- Holds and insulates the current-sensing ring of a breaker, which surrounds three live conductors.
- Datum: centre of the ring's window; x across, z up (mm).
- Conductors through the window, with their coating: two upright at x ±13.75 to ±16.75, z −12.75 to 6.75; one flat at x ±9.75, z 9.75 to 12.75.
- Contents, measured outward from a 35 × 28 rectangle with 3 mm corners: a steel shield from 1.15 to 1.85, and a wound core from 2.0 to 5.8. Both are 8.1 long along the conductors.
- Contents are dropped in from one end, then sealed with liquid epoxy.
- Room along the conductors: 12.6. The breaker's floor, which carries the case, is at z −21.
- 400 V, warm conductors; 50,000 a year.

Since the contents drop in and are then sealed with liquid resin, the case is an open trough that doubles as the pouring mould. No lid is needed.

Glass-filled PBT in a flame-retardant grade insulates, stands the warmth and flows into thin walls. The walls and floor are about 1 mm, because every extra millimetre would push the core outward.

The window is 35 × 28 mm with 3 mm corners, which just clear the corners of the coated upright conductors. The trough is 10 mm deep: 8.1 mm for the contents, the rest for resin over them. The outside measures 49 × 42 mm, so the case stands on the floor at z −21.

At 11 mm long it fits the 12.6 mm between the conductors' bends. All walls have draft, and the case leaves a simple two-part mould without slides.

The model, in OpenSCAD:

```openscad
// Ring case. Origin: centre of the window, on the outer face of the trough's floor.
// x across, y down (the brief's -z), z along the conductors toward the open end.

$fn = 96;

DRAFT = 0.55;
RING_L = 11;
RING_WINDOW = [35, 28, 3];
RING_BUILD = 7;
eps = 0.01;

w = RING_WINDOW[0];
h = RING_WINDOW[1];
r = RING_WINDOW[2];

// The window grown all round, from z0 to z1, narrowing by the mould's draft.
// before and after lengthen it past z0 and z1 along the same slope.
module drafted(grow, z0, z1, before = 0, after = 0) {
    length = abs(z1 - z0);
    translate([0, 0, z0])
        rotate([z1 < z0 ? 180 : 0, 0, 0])
            hull()
                for (x = [-1, 1], y = [-1, 1])
                    translate([x * (w / 2 - r), y * (h / 2 - r), -before])
                        cylinder(
                            h = before + length + after,
                            r1 = r + grow + before * tan(DRAFT),
                            r2 = r + grow - (length + after) * tan(DRAFT)
                        );
}

difference() {
    union() {
        // Outer wall and floor
        difference() {
            drafted(RING_BUILD, RING_L, 0);
            drafted(RING_BUILD - 1, RING_L, 1, before = eps);
        }
        // Wall around the window, rooted in the floor
        drafted(1.1, 1, RING_L, before = eps);
    }
    // Window
    drafted(0.1, 0, RING_L, before = eps, after = eps);
}
```
